Each arm of a quadcopter is rooted in a 35 mm aluminium tube with a 1 mm wall, which lies midway between two flat plates 39 mm apart. Design the outer of the two supports that hold this tube to the plates. Two M3 bolts pass through both plates, square to them, 20.5 mm to either side of the tube's axis. Between them the upper plate has a window, up to 28 mm wide, right over the tube. The tube must slide in by hand at assembly, then be held fast, and come out again for repair. The rotor lifts with 40 N at 375 mm beyond this support, and the inner support is 24 mm further in, so this one carries 40 x 399 / 24 = 665 N across the tube. The yearly need is 600.

The support has to grip a thin tube without denting it, so it surrounds the tube and closes on it. I cut it by laser from 6 mm 6061-T6. Spread over 35 x 6 mm, 665 N presses on the tube with only about 3 MPa.

The block is 48 mm wide and 39 mm high, so it fills the gap between the plates and leaves 1.9 mm above and below the 35.2 mm bore. The lower plate backs the thin web below. The web above lies under the upper plate's window, and the rotor's lift presses the tube against it, so it must hold alone. It works as a strap over the tube: half of 665 N on its 1.9 x 6 mm adds about 30 MPa to the bolts' pull, and 6061-T6 yields at about 275 MPa. A 1.2 mm slit runs from the bore out through one side. With the bolts loose the tube must slide in, and a bore of 35 mm, the same as the tube, would leave it no play. So I cut the bore at 35.2 mm, which leaves 0.1 mm all round the tube. Tightening the bolts then draws the slit together by some 0.6 mm, and the clamp grips.

The two 3.2 mm bolt holes are drilled through the full height after cutting, since the laser can't make them in the edge. They leave 1.3 mm to the bore and 1.9 mm to the outer edge. That is thin, but the bolts pull along these walls and not across them.

The part in CadQuery (millimetres):

```python
"""Tube clamp."""

import cadquery as cq

CLAMP_T = 6
CLAMP_H = 19.5
CLAMP_W = 48
CLAMP_BOLT = 20.5
CLAMP_SLIT = 1.2
TUBE_D = 35
TUBE_PLAY = 0.2  # lets the tube slide in by hand; the slit takes it up

slit = cq.Workplane("XY").box(CLAMP_W, CLAMP_SLIT, CLAMP_T, centered=(False, True, False))

clamp = (
    cq.Workplane("XY")
    .box(CLAMP_W, 2 * CLAMP_H, CLAMP_T, centered=(True, True, False))
    .edges("|Z")
    .fillet(0.5)
    .faces(">Z")
    .workplane(origin=(0, 0, CLAMP_T))
    .hole(TUBE_D + TUBE_PLAY)
    .cut(slit)
    .copyWorkplane(cq.Workplane("XZ", origin=(0, -CLAMP_H, CLAMP_T / 2)))
    .pushPoints([(-CLAMP_BOLT, 0), (CLAMP_BOLT, 0)])
    .hole(3.2, 2 * CLAMP_H)
)

result = clamp
```
